- Closes the front end of a pivot pin and stops the pin from moving rearward through its frame plate.
- Datum: the pin's axis and the plate's front face. The pin is 120 mm in diameter and ends flush with that face, in a 120 mm bore.
- The pin's end has three M10 threads, 25 mm deep, on a 49 mm radius at 90, 156 and 336 degrees (anticlockwise from the right, seen from the front).
- A sliding plate passes 28 mm in front of the face. M10 cap heads are 10 mm high and must clear it too.
- A table's edge lies 83 mm to the right of the axis.
- Load: allow 70 kN rearward, for the drag of the bush on the pin.
- Greasy, dusty surroundings. Yearly need: 300.

To stop the pin, the cap must be wider than the bore. At 124 mm it would overlap the plate by 2 mm all round, and the 1 mm edge chamfer would leave a bearing ring 1 mm wide. That ring would have about 380 mm², so 70 kN would press it with 184 N/mm², just under the 195 at which S235 yields in round bar this thick. But that holds only on a sharp bore, with the cap dead central. Breaking the bore's edge by 0.5 mm halves the ring to 191 mm², and the pressure rises to 367 N/mm². The play of the screws in their holes can shift the cap by another 0.5 mm, which leaves one side without a seat.

So the cap is 140 mm in diameter. The ring is then 8.5 mm wide beside the broken edge and carries 20 N/mm². A cap that sits 0.5 mm off centre still has 8 mm of seat on its narrow side. The cap clears the table's edge by 13 mm.

Thickness is 12 mm. With 10 mm screw heads on top, the stack is 22 mm and clears the sliding plate by 6 mm.

Three 11 mm clearance holes match the pin's threads. The disc is turned from a slice of round bar, which gives two flat faces and both chamfers, and then drilled.

The part in build123d (millimetres):

```python
"""Front pivot cap. The origin lies on the pin's axis, in the middle of the disc's thickness; the plate's front face is at y = 6, and z points up."""

import math
from build123d import *

REAR = (0, 1, 0)
CUT = Mode.SUBTRACT
METRIC = {4: (0.7, 4.5, 7, 3, 8), 5: (0.8, 5.5, 8.5, 4, 10), 6: (1, 6.6, 10, 5, 11), 8: (1.25, 9, 13, 6, 15), 10: (1.5, 11, 16, 8, 18),
          12: (1.75, 13.5, 18, 10, 20), 16: (2, 17.5, 24, 14, 26), 20: (2.5, 22, 30, 17, 33)}
CAP_D, CAP_T, CAP_SCREW_R, CAP_SCREW_ANGLES = 140, 12, 49, (90, 156, 336)  # the cap overlaps the plate by 10 all round the pin's bore


def facing(at, z, x=None):
    """A place whose z axis points along z."""
    return Location(Plane(origin=at, z_dir=z, x_dir=x))


def polar(radius, angle, centre=(0, 0)):
    return centre[0] + radius * math.cos(math.radians(angle)), centre[1] + radius * math.sin(math.radians(angle))


def at_y(points, y):
    return [(x, y, z) for x, z in points]


def bolt_circle(diameter, angles, centre=(0, 0)):
    return [polar(diameter / 2, a, centre) for a in angles]


def boss(points, along, diameter, length, mode=Mode.ADD):
    with Locations(*[facing(p, along) for p in points]):
        Cylinder(diameter / 2, length, align=(Align.CENTER, Align.CENTER, Align.MIN), mode=mode)


def drill(points, along, diameter, depth):
    boss(points, along, diameter, depth, CUT)


def clear(points, along, thread, depth, sunk=0):
    """Clearance holes for a screw, counterbored if its head is sunk."""
    drill(points, along, METRIC[thread][1], depth)
    if sunk:
        drill(points, along, METRIC[thread][4], sunk)


with BuildPart() as cap:
    boss([(0, -CAP_T / 2, 0)], REAR, CAP_D, CAP_T)
    chamfer(cap.edges().filter_by(GeomType.CIRCLE), 1)
    clear(at_y(bolt_circle(2 * CAP_SCREW_R, CAP_SCREW_ANGLES), -CAP_T / 2), REAR, 10, CAP_T)

result = cap.part
```
